Fixed foot of a 445 kg handling robot, between its pedestal and its slewing gearbox. Datum: slewing axis at the underside; x forward, y left, z up, in mm.

- Pedestal: M24 bolts at (352, ±282), (288, ±346), (−213, ±346), (−277, ±282); locating sleeves of 35, 10 deep, at (352, 282) and (−277, −282).
- Gearbox: face at z 220, spigot 220, eighteen M16 × 60 on a 300 circle, entered from below.
- Stop pin: 50 shank, 80 deep, shoulder at z 150, radius 328, 60° left of forward. It takes up to 95 kN sideways at z 240 to 280.
- Cables: 396 × 150 connector plate at x −660; way out forward at x −385, through a bought entry frame for a 112 × 36 cut-out.
- Zero gauge: M20 at (30, 366).
- Calibration block: M16 at (215, −195), on a pad at z 182.
- In the cable box: M8 for a cable clip at (−440, −33), and for earth screws at (−470, 140) and (−530, 150).
- Nothing above z 230.
- Overturning moment about 27 kN·m, double in motion; slewing torque 11.5 kN·m.
- Washed down. 300 a year.

The base has to spread a large overturning moment from a 300 mm screw circle to bolts 500 to 690 mm apart, and hold a cable box as well. That is a hollow, flaring shape, so I cast it in ductile iron in sand. A pattern pays at 300 a year.

The foot is 105 mm high with 18 mm walls. A cone widens from the 424 mm neck into it. Each M24 bolt stands in a solid 56 mm post, so its clamping force goes straight down. With 54 kN·m in motion and 565 mm between the front and rear bolt groups, each of four bolts sees about 24 kN. When the arm reaches out over a corner of the foot, the worst bolt sees about 32 kN.

Only four pads touch the pedestal, and the underside is relieved between them, so less is milled and the base can't rock on its middle. The neck's plate is 30 mm thick, which leaves 30 mm of each M16 screw in the gearbox.

The stop pin has its own deep boss. The connector box is cored into the rear. The gaskets of its cover and connector plate lie in milled beds.

The part in CadQuery (millimetres):

```python
"""Base."""

import math
import cadquery as cq

DRAFT, STOCK, LEAD_IN = 1.5, 3, 0.8
PITCH = {3: 0.5, 4: 0.7, 5: 0.8, 6: 1, 8: 1.25, 10: 1.5, 12: 1.75, 16: 2, 20: 2.5, 24: 3}
CLEARANCE = {3: 3.4, 4: 4.5, 5: 5.5, 6: 6.6, 8: 9, 10: 11, 12: 13.5, 16: 17.5, 20: 22, 24: 26}
BASE_FRONT, BASE_REAR, BASE_END, BASE_W, BASE_H, BASE_WALL = 410, -335, -730, 800, 105, 18
NECK_R, NECK_TOP, NECK_UNDER = 212, 220, 190
BOX_REAR, BOX_W, BOX_H = -660, 460, 170  # connector box
FOOT_BOLTS = [(352, 282), (288, 346), (-213, 346), (-277, 282)]
FOOT_BOLT_Z = 102
GEAR_1_SPIGOT = 220
GASKET_W = 6
GASKET_BED = 1.6
STOP_R = 328
STOP_ANGLE = 60
STOP_Z = 150
STOP_SEAT = 80
PIN_D = 50


def up(z, x=0, y=0):
    return cq.Plane((x, y, z), (1, 0, 0), (0, 0, 1))


def down(z, x=0, y=0):
    return cq.Plane((x, y, z), (1, 0, 0), (0, 0, -1))


def right(y, x=0, z=0):
    return cq.Plane((x, y, z), (1, 0, 0), (0, -1, 0))


def front(x, y=0, z=0):
    return cq.Plane((x, y, z), (0, 1, 0), (1, 0, 0))


def rear(x, y=0, z=0):
    return cq.Plane((x, y, z), (0, -1, 0), (-1, 0, 0))


def offset(plane, distance):
    return cq.Plane(plane.origin + plane.zDir * distance, plane.xDir, plane.zDir)


def polar(r, angle):
    return r * math.cos(math.radians(angle)), r * math.sin(math.radians(angle))


def circle(d, count, start=0):
    return [polar(d / 2, start + 360 * k / count) for k in range(count)]


def grid(w, h):
    return [(x, y) for x in (-w / 2, w / 2) for y in (-h / 2, h / 2)]


def on(plane, points):
    """A plane at each of the points of a face."""
    return [cq.Plane(plane.toWorldCoords((x, y, 0)), plane.xDir, plane.zDir) for x, y in points]


def outline(*corners, r=0, plane="XY"):
    """A flat outline through corners (x, y) or (x, y, radius)."""
    points = [cq.Vector(c[0], c[1], 0) for c in corners]
    sketch = cq.Workplane(plane)
    for k, p in enumerate(points):
        radius = corners[k][2] if len(corners[k]) > 2 else r
        start = p
        if radius:
            a, b = (points[k - 1] - p).normalized(), (points[(k + 1) % len(points)] - p).normalized()
            half = math.acos(a.dot(b)) / 2
            leg, rise = radius / math.tan(half), radius / math.sin(half) - radius
            start, middle, end = p + a * leg, p + (a + b).normalized() * rise, p + b * leg
        sketch = sketch.lineTo(start.x, start.y) if k else sketch.moveTo(start.x, start.y)
        if radius:
            sketch = sketch.threePointArc((middle.x, middle.y), (end.x, end.y))
    return sketch.close()


def oblong(x0, x1, y0, y1, r=0):
    return outline((x0, y0), (x1, y0), (x1, y1), (x0, y1), r=r)


def window(w, h, r, more=0):
    return oblong(-w / 2 - more, w / 2 + more, -h / 2 - more, h / 2 + more, r + more)


def disc(r):
    return cq.Workplane("XY").circle(r)


def boss(plane, shape, height, edge=0, draft=DRAFT):
    """A drafted extrusion of an outline, with a rounded top edge."""
    part = shape.extrude(height, taper=draft)
    if edge:
        part = part.faces(">Z").edges().fillet(edge)
    return cq.Workplane(obj=part.val().moved(cq.Location(plane)))


def rooted(part, shape, r):
    """Adds a shape to the casting, with a fillet where the two meet."""
    old = cq.Compound.makeCompound(part.edges().vals() + shape.edges().vals())
    return (
        part.union(shape)
        .edges()
        .filter(lambda e: cq.Vertex.makeVertex(*e.positionAt(0.5).toTuple()).distance(old) > 1e-3)
        .fillet(r)
    )


def spun(points):
    """A solid of revolution about z through (radius, z) corners."""
    return outline(*points, plane="XZ").revolve(360, (0, 0, 0), (0, 1, 0))


def placed(shape, at):
    return [shape.val().moved(cq.Location(plane)) for plane in at]


def through_holes(at, d, depth):
    return placed(spun([(0, 0), (d / 2, 0), (d / 2, -depth - 1), (0, -depth - 1)]), at)


def tapped(at, size, depth, through=False):
    """Tapped holes that enter at each plane."""
    if through:
        return through_holes(at, size, depth)
    pitch = PITCH[size]
    r, core = size / 2, round(size - pitch + 0.01, 1) / 2
    drilled = depth + 3 * pitch
    return placed(spun([(0, 0), (r, 0), (r, -depth), (core, -depth), (core, -drilled),
                        (0, -drilled - core / math.tan(math.radians(59)))]), at)


def clear(at, size, depth):
    return through_holes(at, CLEARANCE[size], depth)


def seat(at, size, depth=0, top=0, fit=False):
    """A milled face, bore or pocket: a diameter or (width, height), cut from top above each plane to depth under it."""
    if isinstance(size, tuple):
        return placed(boss(up(-depth), window(*size, 11), depth + top, draft=0), at)
    r = size / 2
    mouth = [(r, -LEAD_IN), (r + LEAD_IN, 0)] if fit else [(r, top)]
    return placed(spun([(0, -depth), (r, -depth), *mouth, (0, mouth[-1][1])]), at)


def faced(at, size):
    return seat(at, size, top=STOCK + 0.5)


def gasket_bed(plane, w, h):
    """For a flat gasket round an opening of this size."""
    return seat([plane], (w + 2 * GASKET_W, h + 2 * GASKET_W), GASKET_BED)


def octagon(length, width, corner, r=0, mid=0):
    x, y = length / 2, width / 2
    points = [(x, corner - y), (x, y - corner), (x - corner, y), (corner - x, y),
              (-x, y - corner), (-x, corner - y), (corner - x, -y), (x - corner, -y)]
    return outline(*[(mid + u, v) for u, v in points], r=r)


FOOT_POINTS = [(x, y * way) for x, y in FOOT_BOLTS for way in (1, -1)]
SLEEVE_POINTS, SLEEVE_D, SLEEVE_SEAT = [FOOT_POINTS[0], FOOT_POINTS[-1]], 35, 10  # two guide sleeves locate the base on the pedestal
STOP_PAD, SYNC_SHAFT_AT, SYNC_PAD = up(STOP_Z, *polar(STOP_R, STOP_ANGLE)), (30, 366), up(182, 225, -205)
SYNC_BLOCK_AT = on(SYNC_PAD, [(-10, 10)])
BOX_MID = BOX_REAR + 165
BOX_SCREWS = [(x, y) for x in (-142, 142) for y in range(-208, 209, 104)] + [(0, -208), (0, 208)]
SOCKET_FACE = rear(BOX_REAR, 0, BOX_H / 2)
SOCKET_SCREWS = [(u, v) for u in range(-184, 185, 92) for v in (-64, 64)]
BOX_MOUTH, SOCKET_MOUTH = (256, 384, 25), (340, 98, 20)  # width, height, corner radius
PANEL_CUTOUT, PANEL_POINTS = (112, 36), grid(130, 32)  # size 24 B, EN 175301-801, for the cable transit
TUNNEL_FACE, TUNNEL, TRANSIT = rear(-385, 0, 60), (PANEL_CUTOUT[0], 42, 8), (147, 58, 5)  # the transit is screwed to a milled face round the cables' way out of the box
CARRIER_1_POINTS = circle(300, 18)
BASE_CLIP, EARTH_PADS = up(39, -440, -33), [up(30, -470, 140), up(30, -530, 150)]  # the earth pads are spot-faced and left bare
BASE_JIG = tapped(on(up(BASE_H), [(x, y) for x in (-120, 228) for y in (-348, 348)]), 8, BASE_WALL, True)  # fixture holes
TRANSIT_SEAT = faced([TUNNEL_FACE], (TRANSIT[0] + 16, TRANSIT[1] + 16))
BASE_CUTS = [
    *faced([down(0, x, y) for x in (292, -222) for y in (-275, 275)], (262, 272)),  # feet
    *seat([down(0, *p) for p in SLEEVE_POINTS], SLEEVE_D, SLEEVE_SEAT, fit=True),  # guide sleeves
    *faced([down(NECK_UNDER)], 334),  # screw seat in the neck
    *faced([up(NECK_TOP)], 2 * NECK_R + 6),  # gearbox face
    *seat([up(NECK_TOP)], GEAR_1_SPIGOT, NECK_TOP - NECK_UNDER + 1, fit=True),  # gearbox pilot
    *seat(on(up(FOOT_BOLT_Z), FOOT_POINTS + [SYNC_SHAFT_AT]), 58, top=6),  # bolt seats
    *faced([STOP_PAD], 98),  # stop pad
    *seat([STOP_PAD], PIN_D, STOP_SEAT + 2, fit=True),  # stop pin bore
    *faced([SYNC_PAD], 116),  # calibration pad
    *faced([up(BOX_H, BOX_MID - 35)], (420, 470)),  # cover face
    *faced([SOCKET_FACE], (404, 158)),  # connector plate seat
    *faced(EARTH_PADS, 26),  # earth pads
    *gasket_bed(up(BOX_H, BOX_MID), *BOX_MOUTH[:2]),
    *gasket_bed(SOCKET_FACE, *SOCKET_MOUTH[:2]),
    *clear(on(up(FOOT_BOLT_Z), FOOT_POINTS), 24, FOOT_BOLT_Z),  # foot bolts
    *clear(on(up(NECK_TOP), CARRIER_1_POINTS), 16, NECK_TOP - NECK_UNDER),  # gearbox screws
    *tapped([up(FOOT_BOLT_Z, *SYNC_SHAFT_AT)], 20, 28),  # calibration shaft
    *tapped(SYNC_BLOCK_AT, 16, 22, True),  # calibration block
    *tapped(on(up(BOX_H, BOX_MID), BOX_SCREWS), 6, 12),  # cover screws
    *tapped(on(SOCKET_FACE, SOCKET_SCREWS), 6, 12),  # connector plate screws
    *tapped(on(TUNNEL_FACE, PANEL_POINTS), 5, 13),  # cable transit screws
    *tapped([BASE_CLIP, *EARTH_PADS], 8, 14),  # cable clip and earth
]


def base_plan(inset=0):
    x0, x1, y, corner = BASE_REAR + inset, BASE_FRONT - inset, BASE_W / 2 - inset, 120 - 0.6 * inset
    return octagon(x1 - x0, 2 * y, corner, 70 - inset, (x0 + x1) / 2)


def base_body():
    foot = up(-STOCK)
    part = boss(foot, base_plan(), BASE_H + STOCK, 10)
    part = rooted(part, spun([(0, 95), (316, 95), (300, 118, 20), (244, 150, 30), (NECK_R + 2, 190, 30), (NECK_R, NECK_TOP + STOCK), (0, NECK_TOP + STOCK)]), 12)
    part = rooted(part, boss(foot, oblong(BASE_END, BASE_REAR + 12, -BOX_W / 2, BOX_W / 2, 20), BOX_H + 2 * STOCK), 8)
    part = rooted(part, boss(offset(SYNC_PAD, -85), disc(60), 85 + STOCK, draft=4), 12)
    part = rooted(part, boss(offset(STOP_PAD, -52), disc(50), 52 + STOCK, draft=4), 6)

    # the hollow underside, with a post at each bolt
    hollow = (
        boss(offset(SYNC_PAD, -102), disc(42), 80, 8, 4)
        .union(boss(offset(foot, -1), base_plan(BASE_WALL), BASE_H - BASE_WALL + STOCK + 1, 8))
        .union(spun([(0, 80), (298, 80), (286, 102, 10), (230, 134, 20), (192, 168, 20), (188, NECK_UNDER - STOCK, 6), (108, NECK_UNDER - STOCK),
                     (106, NECK_TOP + 5), (0, NECK_TOP + 5)]))
    )
    post = boss(down(BASE_H), octagon(56, 56, 16), BASE_H + STOCK)
    for x, y in FOOT_POINTS:
        hollow = hollow.cut(post.translate((x, y, 0)))
    hollow = hollow.cut(boss(down(BASE_H, *SYNC_SHAFT_AT), disc(27), 50, 8))
    hollow = hollow.cut(boss(down(STOP_Z, *polar(STOP_R, STOP_ANGLE)), disc(50), STOP_SEAT + 6, 6))
    part = part.cut(hollow)

    for plane, half in ((front(BASE_FRONT - 40), 150), (right(BASE_W / 2 + 1, 35), 135)):  # reliefs between the feet
        part = part.cut(boss(plane, outline((-half - 8, -5), (half + 8, -5), (half - 8, 22, 10), (8 - half, 22, 10)), BASE_W + 2, draft=0))
    part = part.cut(boss(right(BOX_W), outline((BASE_END - 1, -5), (BASE_REAR - 8, -5), (BASE_REAR - 14, 4), (BASE_END - 1, 4)), 2 * BOX_W, draft=0))
    return part.cut(boss(front(BASE_REAR - 20), outline((-150, -5), (150, -5), (144, 4), (-144, 4)), 50, draft=0))


def base_rooms():
    box = (
        boss(down(BOX_H - 22), oblong(BOX_REAR + 22, BASE_REAR - 12, -208, 208, 25), BOX_H - 40, 8)
        .union(boss(up(BOX_H - 30, BOX_MID), window(*BOX_MOUTH), 60))
        .union(boss(offset(SOCKET_FACE, -30), window(*SOCKET_MOUTH), 40, draft=0))
        .cut(boss(offset(TUNNEL_FACE, -50), window(*TRANSIT, 3), 50 + STOCK, draft=0))
        .cut(boss(offset(TUNNEL_FACE, -50), oblong(-TRANSIT[0] / 2, TRANSIT[0] / 2, -50, 0), 44, draft=0))
        .union(boss(offset(TUNNEL_FACE, -80), window(*TUNNEL), 90, draft=0))
        .cut(boss(offset(BASE_CLIP, -27), disc(20), 27, 3))
    )
    for pad in EARTH_PADS:
        box = box.cut(boss(offset(pad, -20), disc(12.5), 20 + STOCK))
    box = box.union(boss(offset(SOCKET_FACE, STOCK), oblong(-210, 210, -105, 130), 90, draft=0))
    box = box.union(boss(right(245), outline((BASE_END - 20, -STOCK), (BOX_REAR - 8, -STOCK), (BASE_END - 4, BOX_H + 10), (BASE_END - 20, BOX_H + 10)), 490, draft=0))
    return [box, boss(offset(STOP_PAD, -STOP_SEAT - 15), disc(21), STOP_SEAT + 40, draft=0)]


body = base_body()
for room in base_rooms():
    body = body.cut(room)
cuts = [*BASE_JIG, *TRANSIT_SEAT, *BASE_CUTS]

result = cq.Workplane(obj=body.val().cut(*cuts).clean())
```
